Small lead-screw drives in a robot hand each pull a rod that must not turn. Please design the piece that guides it. Datum: the rod's axis, with z = 0 at the underside of the gear case.

The rod is nickel-plated phosphor bronze. Its foot is oblong, 6.92 × 4.42 mm with 1.6 mm corners and 5 long. It travels between z = 3.2 and 14.5. Its thread puts up to 101 N mm of torque on it; the piece sees no thrust. But the link on top of the rod leans, and at the peak pull of 430 N it also presses the rod sideways, at a pin 12.1 mm above the foot's lower end: with 58 N towards the motor when the rod is right up, and with 77 N to the front in mid-stroke.

The piece sits in a pocket 9.8 wide with 3.1 mm corners, on a gear case whose top is at z = 3. The pocket's front is at y = -3.1, and at y = -3.5 above z = 3.8. The motor stands behind, from y = 2.8. Two M3 cone-point screws reach in from the sides at y = 3.6, z = 2.6; their cones are 2.55 across at the pocket's walls and end at x = ±4. In some pockets a 1.5 mm spring pin crosses at y = -3.5, z = 5.4, and must keep the piece in. In others the tip of an M1.6 screw does so from above, with its axis at z = 15.05. It runs greased, and 2,700 are needed a year.

Stopping 101 N mm takes little strength. The link's side pull presses harder: with the rod right up, only 4.7 mm of the foot is still in the way, and 58 × 12.1 / 4.7 gives 149 N on the rim towards the motor. The wall there is thin, but it rests on the motor's case, which backs it. In mid-stroke the whole foot is in the way, and 77 × 12.1 / 5 gives at most 186 N on the front wall, which is 1.2 mm thick. Even a strip of it only 3 mm high, held at its ends 7 mm apart, would bend with 186 × 7 / 8 = 163 N mm, or 226 MPa, under half the yield strength of 7075-T6. The sliding faces must last, too. I mill the guide from 7075-T6 and hard anodise it, which gives the plated bronze of the rod a hard face to run on.

The way is a straight oblong hole, 7 × 4.5 mm, right through. That leaves 0.08 of play across the foot, of which the anodising takes 0.03. The guide is 11.2 high, from the gear case to z = 14.2, so it holds the foot over practically its whole stroke.

Outside it fills the pocket with 0.05 of play on each side, so the pocket's front and the motor's face take the torque. Its front has the same step as the pocket, and its back corners are rounded to 1 mm, which clears the cone-point screws by about 0.2. The walls come out at 1.35 mm at the sides, 1.2 in front (0.8 below the step) and 0.5 towards the motor.

A groove across the front takes half of the spring pin and leaves 0.5 mm before the way. The flat top lies just under the M1.6 screw, so one guide suits both kinds of pocket.

CAD program (FreeCAD, mm):

```python
"""Rod guide."""

import math

import FreeCAD as App
import Part
from FreeCAD import Vector

SPRING_PIN = 1.5
PLAY = 0.05
POCKET_X = 4.9
POCKET_FRONT = -3.1
POCKET_R = 3.1
CASE_H = 3
GUIDE_BACK_R = 1
GUIDE_BACK, GUIDE_STEP, GUIDE_TOP, GUIDE_PIN = 2.75, 3.8, 14.2, (-3.5, 5.4)  # half of the pin lies in the guide's front
ROD_BORE = 4.5
KEY_W = 7
KEY_R = 1.6


def panel(u0, u1, v0, v1, low_r, high_r):
    """A rectangle, with a radius at its two low and its two high corners."""
    low_m, high_m = (r * (1 - math.sqrt(0.5)) for r in (low_r, high_r))
    a, b = Vector(u0 + low_r, v0, 0), Vector(u1 - low_r, v0, 0)
    c, d = Vector(u1, v0 + low_r, 0), Vector(u1, v1 - high_r, 0)
    e, f = Vector(u1 - high_r, v1, 0), Vector(u0 + high_r, v1, 0)
    g, h = Vector(u0, v1 - high_r, 0), Vector(u0, v0 + low_r, 0)
    curves = [
        Part.LineSegment(a, b),
        Part.Arc(b, Vector(u1 - low_m, v0 + low_m, 0), c),
        Part.LineSegment(c, d),
        Part.Arc(d, Vector(u1 - high_m, v1 - high_m, 0), e),
        Part.LineSegment(e, f),
        Part.Arc(f, Vector(u0 + high_m, v1 - high_m, 0), g),
        Part.LineSegment(g, h),
        Part.Arc(h, Vector(u0 + low_m, v0 + low_m, 0), a),
    ]
    return Part.Face(Part.Wire([curve.toShape() for curve in curves]))


def along_z(face, z0, z1):
    """Extrudes an (x, y) face."""
    return face.translated(Vector(0, 0, z0)).extrude(Vector(0, 0, z1 - z0))


def rod_key():
    x, y = KEY_W / 2, ROD_BORE / 2
    return panel(-x, x, -y, y, KEY_R, KEY_R)


def guide_blank(body, pin, foot):
    """The oblong way for the rod's foot, and the groove by which the spring pin keeps the guide in."""
    half, (y, z) = POCKET_X - PLAY, pin
    blank = along_z(panel(-half, half, y + PLAY, GUIDE_BACK, POCKET_R, GUIDE_BACK_R), foot, GUIDE_TOP)
    body = body.fuse(blank).removeSplitter()
    body = body.cut(along_z(rod_key(), 0, GUIDE_TOP))
    groove = Part.makeBox(2 * POCKET_X, SPRING_PIN / 2, SPRING_PIN + 0.1, Vector(-POCKET_X, y, z - SPRING_PIN / 2))
    return body.cut(groove)


half = POCKET_X - PLAY
guide = along_z(panel(-half, half, POCKET_FRONT + PLAY, GUIDE_BACK, POCKET_R, GUIDE_BACK_R), CASE_H, GUIDE_TOP)
guide = guide_blank(guide, GUIDE_PIN, GUIDE_STEP + 0.1)

result = guide.removeSplitter()
Part.show(result)
```
